Between two stages of a coolant pump, liquid leaves an impeller at its rim, turns round a fixed plate, and is led inward above it by six curved vanes. Please design that plate; 48,000 a year.

Use the pump axis as datum and look from above. Each vane has two tabs, 1 × 0.5 mm, that pass into the plate. The outer tabs are on a 69.1 mm circle, equally spaced. The inner ones are on a 47.1 mm circle, 23.7° further anticlockwise. The vanes reach out to a radius of 37.9 mm and are welded on.

A 15 mm spacer turns with the shaft through the middle. A 64 mm impeller turns 2.4 mm below. The casing is 86.4 mm inside, but the plate has to enter through an 80.1 mm rim. The plate carries only the pressure difference of one stage, under 1 bar, in coolant with fines.

A flat disc does this job, so everything is punched in one stroke of a compound die from 0.8 mm stainless 304. Outline, bore and tab holes then share one centre.

The outside diameter is 76 mm. That just covers the vane ends at 75.8 mm and still passes the 80.1 mm rim. Round it, the casing leaves a ring of π/4 × (86.4² − 76²) = 1,326 mm² for the liquid to turn upward.

The bore is 16 mm. This gives the spacer 0.5 mm all round, so the two don't rub; the price is a small leak from one side of the plate to the other.

Twelve round holes of 1.2 mm take the tabs, whose diagonal is 1.12 mm. Round punches are simpler than slots, and two tabs a vane fix both its place and its angle. The welds close what remains open.

The model, in build123d:

```python
"""Guide plate."""

from build123d import *

SHEET = 0.8
GUIDE_D = 76
GUIDE_HOLE = 16
VANES = 6
VANE_T = 0.5
TAB_HOLE = 1.2
TAB_AT = (0.2, 0.8)
VANE = (20, 20, 46, 78, 5.5)


def outline(points):
    """A face through corners (u, v) or (u, v, radius)."""
    with BuildSketch() as face:
        Polygon(*[p[:2] for p in points], align=None)
        for u, v, radius in [p for p in points if len(p) == 3]:
            fillet(face.vertices().sort_by_distance((u, v, 0))[0], radius)
    return face.sketch


def revolved(points):
    with BuildPart() as body:
        with BuildSketch(Plane.XZ):
            add(outline(points))
        revolve(axis=Axis.Z)
    return body.part


def ring(bore, outside, length, z=0):
    return revolved([(bore / 2, z), (outside / 2, z), (outside / 2, z + length), (bore / 2, z + length)])


def tab_holes(vane, count):
    """Where the first count tabs of each vane stand."""
    centre, radius, start, angle, _ = vane
    tabs = [Vector(centre, 0) + Vector(radius + VANE_T / 2, 0).rotate(Axis.Z, start + share * angle) for share in TAB_AT[:count]]
    return [tuple(tab.rotate(Axis.Z, 360 * i / VANES))[:2] for tab in tabs for i in range(VANES)]


bore = GUIDE_HOLE

with BuildPart() as plate:
    add(ring(bore, GUIDE_D, SHEET))
    with Locations(*tab_holes(VANE, 2)):
        Hole(TAB_HOLE / 2)

result = plate.part
```
